- The middle shelf of a robot's two-bay cabinet: it carries the upper bay and steadies both pairs of doors.
- Datum: robot's centre, x toward the doors.
- Posts 20 square with M5 threads in their ends: from below at x -123 and 113, from above at x -140 and 96, all at y ±185.
- Door hinge pins, 6 mm, upright at (170, ±175). Each door's corner is a hollow drum about its pin, radius 45 outside and 42 inside, and swings 90 degrees outward.
- Shut doors' inner faces: x 212, with room for a soft seal.
- Outer skin inside: x -200, y ±207, corner radius 47.
- Bay liner screwed down at x -110 and 70, y ±145.
- A cable bundle, 20 thick, passes at (70, 183).
- Load: 15 kg, plus 100 N sideways on each pin.
- 1,000 a year.

Doors and posts fix most of the outline, so this is a flat profile: 4.76 mm 5052 aluminium, laser-cut. With 147 N in the middle of the 370 between the posts, a strip 236 wide bends at 15 MPa and sags about 1 mm. Steel would weigh 6 kg instead of 2.

At the doors the plate ends in round ears of radius 37.5 about the pins, which leaves 4.5 inside each drum. Behind the ears its sides stop at x 123, 2 clear of the drums, so the doors can turn into the space. The front edge lies at x 207.5, which leaves 4.5 for a sponge seal.

The pin holes are reamed to 6.03. Eight holes of 5.5 take the post screws; upper and lower posts stand 17 apart, so each screw's head clears the other post. Four M4 threads hold the liner, and a 25.4 hole takes the cables' grommet.

The model, in OpenSCAD:

```openscad
// Shelf. Its round ears take the doors' hinge pins; the leaves' drums turn about them, into the slot behind each.

$fn = 192;

WALL = 3;  // mouldings and plastic sheet
PLATE = 4.76;
CLEAR_5 = 5.5;  // clearance hole for an M5 thread
SIDES = [-1, 1];  // right, left
HALF = 225;
FRONT = 215;
CORNER = 50;
DOOR_GAP = 2;
DRUM_R = CORNER - WALL - DOOR_GAP;  // each leaf's corner is a drum about its pivot, so that no gap opens at the jamb as it turns
PIVOT_X = FRONT - DRUM_R;
PIVOT_Y = HALF - CORNER;
TRIM_NOSE = 6;
TRIM_PRESSED = 1.5;
TRUNK_TOP_X = 70;
TRUNK_Y = 183;
TRUNK_D = 25.4;
SHELF = [-198, PIVOT_X - DRUM_R - DOOR_GAP, 202, 45, 3];  // the plate behind the ears, inside the outer skin: rear x, front x, half width, rear and front corner radius
UPRIGHT_X = [-140, 96];
UPRIGHT_Y = 185;
LOWER_UPRIGHT_AHEAD = 17;  // so that each upright is screwed through the shelf
UPRIGHTS = [for (x = UPRIGHT_X, side = SIDES) [x, side * UPRIGHT_Y]];
LOWER_UPRIGHTS = [for (p = UPRIGHTS) p + [LOWER_UPRIGHT_AHEAD, 0]];
LINER_SCREWS = [for (x = [-110, 70], side = SIDES) [x, side * 145]];
LINER_THREAD = 4;
HINGE_PIN_D = 6;

PIVOTS = [for (side = SIDES) [PIVOT_X, side * PIVOT_Y]];
SHELF_NOSE = FRONT - WALL + TRIM_PRESSED - TRIM_NOSE;
PIN_HOLE_D = HINGE_PIN_D + 0.03;

// A level section with rounded corners.
module plan(outline) {
    rear = outline[0];
    front = outline[1];
    half = outline[2];
    r_rear = outline[3];
    r_front = outline[4];
    hull()
        for (side = SIDES) {
            translate([rear + r_rear, side * (half - r_rear)]) circle(r = r_rear);
            translate([front - r_front, side * (half - r_front)]) circle(r = r_front);
        }
}

// Round holes in the section.
module drill(points, d) {
    for (p = points)
        translate(p) circle(d = d);
}

module shelf() {
    linear_extrude(PLATE)
        difference() {
            union() {
                plan(SHELF);
                translate([0, -(PIVOT_Y - 7)])
                    square([PIVOT_X, 2 * (PIVOT_Y - 7)]);
                hull()
                    for (p = PIVOTS)
                        translate(p) circle(r = SHELF_NOSE - PIVOT_X);
            }
            drill(concat(UPRIGHTS, LOWER_UPRIGHTS), CLEAR_5);
            drill(PIVOTS, PIN_HOLE_D);  // reamed
            drill([[TRUNK_TOP_X, TRUNK_Y]], TRUNK_D);
            drill(LINER_SCREWS, LINER_THREAD);  // tapped
        }
}

shelf();
```
